In a pool cleaner's hose swivel, the hose's spigot turns on a fixed nut. Your ring sits in the top of the nut and carries the spigot by way of a plastic washer.

Zero is the nut's top face, positive toward the hose. The nut is 47 mm across there, with a cup about 41.1 mm in bore and 9 mm deep. The spigot's tail, 32.1 mm in diameter, passes through the middle. Its flange, 46 mm across, lies on the washer, which is 40 mm outside, 32.8 mm inside and 1.2 mm thick. The washer needs to be kept central, and the flange must touch nothing else.

Suction presses the spigot down with 66 N at 0.8 bar. It turns slowly, both ways, without limit, in chlorinated water with fine grit and no grease. The ring is captive once assembled. Allow for 30,000 a year.

The ring runs wet and without grease, so I mould it in acetal, which slides well and hardly swells in water. Chlorine slowly attacks acetal, so it must be a copolymer grade, which stands it better than the homopolymer. How long its rubbing faces last in pool water is still to be tested.

A rim 47.4 mm across and 3.2 mm thick rests on the nut's top face. A skirt 41 mm across drops 5 mm into the cup and centres the ring with about 0.1 mm of play a side. The skirt is hollowed behind, to about 2 mm thick, so that the section stays even.

The top has a recess 0.9 mm deep and 40.4 mm across. It centres the washer and leaves 0.3 mm of it standing proud, so the spigot's flange rides on the washer alone. The 66 N is spread over 411 mm², which is 0.16 MPa.

The bore is 32.5 mm. It guides the 32.1 mm tail with 0.2 mm a side, enough to turn freely and little enough to limit the leak.

The model, in FreeCAD:

```python
"""Bearing ring.

The axis is z, positive toward the hose. The nut's top face, the brief's zero, lies at z = 364.5.
"""

from math import sqrt
import FreeCAD as App
import Part
from FreeCAD import Vector

NUT_TOP = 364.5
CUP_BORE_R = 20.5
RING_R, RING_TOP = 23.7, 367.7
WASHER_R = 20
WASHER_SUNK = 0.9
TAIL_R = 16
RUN = 0.25
ROUND = 0.8


def turned(edges):
    """A solid of revolution about z from the edges of a closed profile in the XZ plane."""
    face = Part.Face(Part.Wire(edges))
    return face.revolve(Vector(0, 0, 0), Vector(0, 0, 1), 360)


bore, floor, skirt = TAIL_R + RUN, RING_TOP - WASHER_SUNK, CUP_BORE_R
top = [(bore, NUT_TOP - 0.5), (bore, floor - 0.4), (bore + 0.4, floor), (WASHER_R + 0.2, floor),
       (WASHER_R + 0.25, RING_TOP), (RING_R - ROUND, RING_TOP)]
under = [(RING_R, RING_TOP - ROUND), (RING_R, NUT_TOP), (skirt, NUT_TOP),
         (skirt - 0.1, NUT_TOP - 4.5), (skirt - 0.6, NUT_TOP - 5), (skirt - 2, NUT_TOP - 5),
         (skirt - 2.2, NUT_TOP - 0.5), (bore, NUT_TOP - 0.5)]
top = [Vector(r, 0, z) for r, z in top]
under = [Vector(r, 0, z) for r, z in under]
middle = Vector(RING_R - ROUND + ROUND / sqrt(2), 0, RING_TOP - ROUND + ROUND / sqrt(2))
rim = Part.Arc(top[-1], middle, under[0]).toShape()

ring = turned(Part.makePolygon(top).Edges + [rim] + Part.makePolygon(under).Edges)

result = ring
Part.show(result)
```
